A servo motor's resolver and shaft tail need a protective, earthed cover, 5,000 a year, for IP54 in a workshop. It sits on a machined octagonal face, 100 mm across with four 60 mm sides, over a gasket 1 mm thick that should be squeezed to 0.8 mm and has 8.2 mm holes round four M4 screws at (42.5, 25.5) mm and its quarter turns. Measured from that face, it must clear a 49 mm body up to 19.2 mm high with a connector reaching 28.5 mm from the axis on one side, three ears out to a 34.8 mm radius and 2 mm high, their screw heads out to a 32.8 mm radius and 4.4 mm high, and a turning shaft tip at 26.4 mm.

A thin hood with a flat rim draws straight out of a die, so it is die cast in A380 and needs no machining. The eight-sided hood has 2.5 mm walls and 3.5° of draft. A sloping skirt widens it at the foot, where the resolver's screws stand further out than its body. The ceiling leaves 1.9 mm over the shaft tip.

Four pads 0.8 mm high stand under the 3.2 mm rim and pass through the gasket's holes. They take the screws' load, so the rubber is squeezed by a set amount. Left free of paint, they also earth the cover. The screw holes are cored, 4.5 mm at the head and wider toward the pad, so no drilling is needed.

The part in CadQuery (millimetres):

```python
"""Resolver cover. z = 0 is the rim's underside, 0.8 mm above the machined face, and z points away from that face; the pads reach down to it."""

from math import radians, tan
import cadquery as cq

DRAFT_IN = 2.5
CAST_R = 0.8
BODY_W = 100
TIE_OUT, TIE_ALONG = 42.5, 25.5  # the first cover screw; the others stand at its quarter turns
REAR_FLAT = 60
GASKET_SQUEEZED = 0.8
COVER_PAD = 7.6  # four pads through the gasket take the screws' load; masked against paint, they earth the cover
COVER_RIM, COVER_L, COVER_WALL, COVER_HOLE = 3.2, 30, 2.5, 4.5
HOOD_W, HOOD_DIAGONAL, HOOD_DRAFT, HOOD_EDGE, SKIRT_W = 68, 77.6, 3.5, 1.5, 90


def pinwheel(x, y):
    return [(x, y), (-y, x), (-x, -y), (y, -x)]


COVER_SPOTS = pinwheel(TIE_OUT, TIE_ALONG)


def slope(length, draft=DRAFT_IN):
    """What draft takes off a diameter over a length."""
    return 2 * length * tan(radians(draft))


def octagon():
    """The outline of the cover, which its gasket and the machined face share."""
    return cq.Sketch().rect(BODY_W, BODY_W).vertices().chamfer((BODY_W - REAR_FLAT) / 2).reset()


def hood(wall):
    """The cover's eight-sided hood with a skirt on four sides; with a wall, the room inside it."""
    skirt = (
        cq.Workplane("XY")
        .rect(SKIRT_W - 3 * wall, SKIRT_W - 3 * wall)
        .extrude(COVER_L / 2, taper=45)
    )
    diagonal = (
        cq.Workplane("XY")
        .transformed(rotate=(0, 0, 45))
        .rect(HOOD_DIAGONAL - 2 * wall, HOOD_DIAGONAL - 2 * wall)
        .extrude(COVER_L + 1, taper=HOOD_DRAFT)
    )
    return (
        cq.Workplane("XY")
        .rect(HOOD_W - 2 * wall, HOOD_W - 2 * wall)
        .extrude(COVER_L - wall, taper=HOOD_DRAFT)
        .union(skirt)
        .intersect(diagonal)
        .edges("not <Z")
        .fillet(HOOD_EDGE)
    )


def cones_at_spots(bottom_d, top_d, height):
    """Cones at the cover screws, standing on the machined face."""
    cone = cq.Solid.makeCone(bottom_d / 2, top_d / 2, height)
    return (
        cq.Workplane("XY", origin=(0, 0, -GASKET_SQUEEZED))
        .pushPoints(COVER_SPOTS)
        .eachpoint(lambda loc: cone.moved(loc), True)
    )


grip = GASKET_SQUEEZED + COVER_RIM
pads = cones_at_spots(COVER_PAD - slope(GASKET_SQUEEZED, 7), COVER_PAD, GASKET_SQUEEZED)
holes = cones_at_spots(COVER_HOLE + slope(grip, HOOD_DRAFT), COVER_HOLE, grip)

reach = SKIRT_W / 2 + 1
hood_foot = cq.selectors.BoxSelector(
    (-reach, -reach, COVER_RIM - 0.1), (reach, reach, COVER_RIM + 0.1), boundingbox=True
)

cover = (
    cq.Workplane("XY")
    .placeSketch(octagon().vertices().fillet(3).reset())
    .extrude(COVER_RIM, taper=DRAFT_IN)
    .faces(">Z")
    .edges()
    .fillet(0.8)
    .union(hood(0))
    .edges(hood_foot)
    .fillet(CAST_R)
    .cut(hood(COVER_WALL))
    .union(pads)
    .cut(holes)
)

result = cover
```
